Design the arm that carries the front left motor of a folding drone. Datum: the hinge pin's axis at mid-hinge; heights are vertical.

- Pin: 4 mm, leaning 8° toward the nose. The open arm points 40.5° forward of straight out.
- Body lugs, square to the pin: faces 6.1 mm below and 6.3 mm above the datum.
- A spring sleeve is keyed into the hinge end: six keys 2.1 mm wide, 8.6 mm across, 7.2 mm core at the top of its spigot, all narrowing 9° a side downward. Its stop dog points 97° from the arm, on the nose side.
- Motor: 135 mm out, seat at +14.4 mm, base within 21.2 mm diameter; its 24.4 mm bell turns from +20.3 mm up; three M2 screws from below on a 16 mm circle.
- Leg: 21.8 mm round spigot from below, shoulder at +8.1 mm.
- Three wires from the motor, and two lamp wires and an antenna lead from the leg, run to the hinge, unseen; a bonded 1 mm lid covers them.
- Thrust 8 N up; outdoors.
- 200,000 a year.

The arm is a cantilever that must also hide six wires, so it becomes a channel open at the top. That shape draws straight out of a two-plate mould. Glass-filled nylon gives the stiffness at low mass and lets hinge, beam and motor pod be one piece.

The worst bending is near the root: 8 N × 114 mm = 912 N mm on a section 8.3 mm wide and 7.2 mm high with its lid. With 1.2 mm walls and a fine seam groove there, the stress is about 20 MPa, against roughly 100 MPa for the moist material.

The hinge end is a 19 mm drum, 12.2 mm high and cut square to the leaning pin, which leaves 0.2 mm of end play between the lugs. Its 1.4 mm floor has the keyed hole for the sleeve. In the pod, a 1.4 mm floor takes the motor screws in 2.3 mm holes, and a slot passes the motor's wires. Below it, a 22 mm bore receives the leg.

CAD program (CadQuery, mm):

```python
"""Front left arm. x runs out along it from the pin, y toward the nose; the datum at mid-hinge lies at z = 33.1."""

import math
import cadquery as cq

WALL = 1.2
DRAFT = 1.0
SEAM_DEPTH = 0.25
CLEAR_D = 2.3
FRONT = dict(sweep=-40.5, length=135, fold=115, lean=8, knuckle=(27, 39.2), pod=(40, 53), seam=(20, 20),
             rows=[(4, -7, 5, 27.4, 35.6), (11, -6.6, 2.6, 28, 35.6), (21, -6.2, 2.1, 29, 36.2), (110, -4.1, 4, 39.9, 46), (122, -4.8, 4.8, 41.3, 49.6), (127, -5, 5, 41.5, 49.6)])
ARM_COVER_T = 1.0
KNUCKLE_R, POD_R = 9.5, 12.2
CAM_D, CAM_CORE_D, CAM_KEYS, CAM_KEY_W = 8.6, 7.2, 6, 2.1  # the sleeve's straight-sided keys
STOP_ANGLE = 97
KNUCKLE_FLOOR = 1.4
CHAMBER_R = 8.5
BASE_Z = -5.5
BASE_PCD = 16
POD_FLOOR = 1.4


def polar(r, angle):
    return r * math.cos(math.radians(angle)), r * math.sin(math.radians(angle))


def slope(height, angle=DRAFT):
    return abs(height) * math.tan(math.radians(angle))


def outline(points, blend):
    """A convex polygon whose corners are rounded over the length blend."""
    corners = [cq.Vector(*p) for p in points]
    turns = []
    for before, corner, after in zip(corners[-1:] + corners, corners, corners[1:] + corners[:1]):
        into, out = (corner - before).normalized(), (after - corner).normalized()
        half = into.getAngle(out) / 2
        inward = (out - into).normalized()
        turns.append((corner - into * blend, corner + inward * (blend * math.tan(half / 2)), corner + out * blend))
    edges = []
    for turn, following in zip(turns, turns[1:] + turns[:1]):
        edges.append(cq.Edge.makeThreePointArc(*turn))
        edges.append(cq.Edge.makeLine(turn[2], following[0]))
    return cq.Wire.assembleEdges(edges)


def post(d, z0, z1, at=(0, 0), draft=DRAFT):
    """A round boss or hole of diameter d at z0, narrowing toward z1 by the draft."""
    height = abs(z1 - z0)
    foot, up = cq.Vector(at[0], at[1], z0), cq.Vector(0, 0, math.copysign(1, z1 - z0))
    return cq.Workplane(obj=cq.Solid.makeCone(d / 2, d / 2 - slope(height, draft), height, foot, up))


def leaning(arm, body):
    """From an arm's coordinates to its hinge's."""
    middle = sum(arm["knuckle"]) / 2
    return body.rotate((0, 0, middle), (*polar(1, -arm["sweep"]), middle), arm["lean"])


def dog_angle(arm):
    """Where the stop dog lies, from the arm."""
    return -math.copysign(STOP_ANGLE, arm["fold"])


def cam_section(z, grow=0.0):
    """The section of the sleeve's spigot: a round core with six keys."""
    core, tip, half = CAM_CORE_D / 2 + grow, CAM_D / 2 + grow, CAM_KEY_W / 2 + grow
    at_core, at_tip = (math.degrees(math.asin(half / r)) for r in (core, tip))
    pitch = 360 / CAM_KEYS

    def point(r, angle):
        return cq.Vector(*polar(r, angle), z)

    edges = []
    for k in range(CAM_KEYS):
        a = (k + 0.5) * pitch
        edges += [
            cq.Edge.makeLine(point(core, a - at_core), point(tip, a - at_tip)),
            cq.Edge.makeThreePointArc(point(tip, a - at_tip), point(tip, a), point(tip, a + at_tip)),
            cq.Edge.makeLine(point(tip, a + at_tip), point(core, a + at_core)),
            cq.Edge.makeThreePointArc(point(core, a + at_core), point(core, a + pitch / 2), point(core, a + pitch - at_core)),
        ]
    return cq.Wire.assembleEdges(edges)


def beam(arm, low, high, inset=0.0, blend=0.4, draft=2):
    """A loft along the arm; low and high give each section's heights from its row's z0 and z1."""
    sections = []
    for x, y0, y1, z0, z1 in arm["rows"]:
        a, b = low(z0, z1), high(z0, z1)
        lean_a, lean_b = (inset + (z1 - ARM_COVER_T - z) * math.tan(math.radians(draft)) for z in (a, b))
        sections.append(outline([(x, y0 + lean_a, a), (x, y1 - lean_a, a), (x, y1 - lean_b, b), (x, y0 + lean_b, b)], blend))
    return cq.Workplane(obj=cq.Solid.makeLoft(sections, True))


def above_rim(arm):
    """All that lies over the joint between an arm and its cover."""
    line = [(x, z1 - ARM_COVER_T) for x, _, _, _, z1 in arm["rows"][1:-1]]
    points = [(-60, line[0][1]), *line, (200, line[-1][1]), (200, 120), (-60, 120)]
    return cq.Workplane("XZ").polyline(points).close().extrude(70, both=True)


def barrel(r, z0, waist, z1, at=(0, 0)):
    """A drum that is widest at the parting."""
    profile = [(0, z0), (r - slope(waist - z0), z0), (r, waist), (r - slope(z1 - waist), z1), (0, z1)]
    return cq.Workplane("XZ", origin=(*at, 0)).polyline(profile).close().revolve(360, (0, 0), (0, 1))


def sleeve_spigot(arm, play):
    """Keys the sleeve in the knuckle's floor, where it is bonded."""
    low = arm["knuckle"][0]
    sections = [
        cam_section(low + KNUCKLE_FLOOR, play),
        cam_section(low - play, play - slope(KNUCKLE_FLOOR + play, arm["lean"] + DRAFT)),
    ]
    spigot = cq.Workplane(obj=cq.Solid.makeLoft(sections, True))
    return leaning(arm, spigot.rotate((0, 0, 0), (0, 0, 1), dog_angle(arm)))


def arm_shell(arm):
    (low, high), top, pod = arm["knuckle"], arm["pod"][1], (arm["length"], 0)
    base, (root_rim, pod_rim) = top + BASE_Z, (arm["rows"][k][4] - ARM_COVER_T for k in (0, -1))
    part = beam(arm, lambda z0, z1: z0, lambda z0, z1: z1 + 2, blend=0.9).cut(above_rim(arm))

    # the fine seam near the root
    (x0, x1), (_, _, _, z0, z1) = arm["seam"], arm["rows"][2]
    seam = (
        cq.Workplane("XZ")
        .polyline([(0, z0 - 1), (0.7, z0 - 1), (x1 - x0 + 0.7, z1 + 3), (x1 - x0, z1 + 3)])
        .close()
        .extrude(12, both=True)
        .rotate((0, 0, 0), (0, 0, 1), -arm["sweep"])
        .translate((x0, 0, 0))
        .cut(beam(arm, lambda z0, z1: z0 + SEAM_DEPTH, lambda z0, z1: z1 + 4, SEAM_DEPTH, 0.8))
    )
    part = part.cut(seam)

    slab = cq.Workplane("XY", origin=(0, 0, low)).circle(2 * KNUCKLE_R).extrude(high - low)
    knuckle = (
        barrel(KNUCKLE_R, low - 2, root_rim, high + 2)
        .intersect(leaning(arm, slab))
        .faces("<Z")
        .edges()
        .chamfer(0.5)
    )
    part = part.union(knuckle).union(barrel(POD_R, arm["pod"][0] + WALL, pod_rim, top, pod))

    # wire channel, knuckle chamber and motor seat
    part = part.cut(beam(arm, lambda z0, z1: z0 + WALL, lambda z0, z1: z1 + 6, WALL, 0.4))
    floor = cq.Workplane("XY", origin=(0, 0, low - 5)).circle(2 * KNUCKLE_R).extrude(5 + KNUCKLE_FLOOR)
    chamber = post(2 * CHAMBER_R, high + 2, low - 2, draft=0.7).cut(leaning(arm, floor))
    part = part.cut(chamber).cut(sleeve_spigot(arm, 0.05))
    part = part.cut(post(2 * (POD_R - WALL), top, base, pod))
    part = part.cut(post(2 * (POD_R - WALL), arm["pod"][0] + WALL, base - POD_FLOOR, pod))
    slot = cq.Workplane("XY", origin=(pod[0] - 3.6, 0, base)).slot2D(14.2, 7).extrude(-POD_FLOOR, taper=3)
    screws = (
        cq.Workplane("XY", origin=(*pod, base))
        .polarArray(BASE_PCD / 2, 0, 360, 3)
        .circle(CLEAR_D / 2)
        .extrude(-POD_FLOOR)
    )
    return part.cut(slot).cut(screws)


def make_front_right_arm():
    return arm_shell(FRONT)


result = make_front_right_arm().mirror("XZ")
```
